A straight strut links two lockable ball joints on a table stand for a training bone.

- Ball centres: 242 mm apart.
- Each joint ends in a flat foot 15.5 mm from its ball's centre, facing the strut. An M8 x 1 stud stands 8.5 mm out of the foot.
- Foot diameter: 11 mm. The strut should not stand out beyond it.
- Load: up to 25 N in any direction at the upper ball, with both joints locked.
- The strut is wiped down indoors, and it is in plain view.
- One per stand, at 20 stands a year.

The feet are 242 - 2 x 15.5 = 211 mm apart, and that is the strut's length. A tube suits it: the bore can serve as the tapping hole. Precision steel tube of 10 x 1.5 mm has a 7 mm bore, which is the core size for M8 x 1, so the part needs only sawing and tapping. The 10 mm outside stays within the foot.

Both ends are threaded 11 mm deep, 2.5 mm more than the stud, so the foot seats on the sawn face before the stud runs out of thread.

The thread leaves 1 mm of wall, and that is the weak section. With 25 N sideways at the upper ball, the lower end sees 25 x 226 = 5,650 N·mm; divided by 58 mm³ that is about 100 MPa. S355 yields at 355 MPa. Yellow zinc plating protects the steel against wiping.

CAD program (OpenSCAD, mm):

```openscad
// Knee brace.

$fn = 96;

STUD_D = 8;
TUBE_D = 10;
TUBE_WALL = 1.5;
TUBE_THREAD = 11;
KNEE_TUBE_L = 211;
eps = 0.01;

// A hole from a face, going up along z.
module hole(d, depth) {
    translate([0, 0, -eps])
        cylinder(d = d, h = depth + eps);
}

length = KNEE_TUBE_L;

difference() {
    cylinder(d = TUBE_D, h = length);
    translate([0, 0, -eps])
        cylinder(r = TUBE_D / 2 - TUBE_WALL, h = length + 2 * eps);
    hole(STUD_D, TUBE_THREAD);
    translate([0, 0, length])
        mirror([0, 0, 1])
            hole(STUD_D, TUBE_THREAD);
}
```
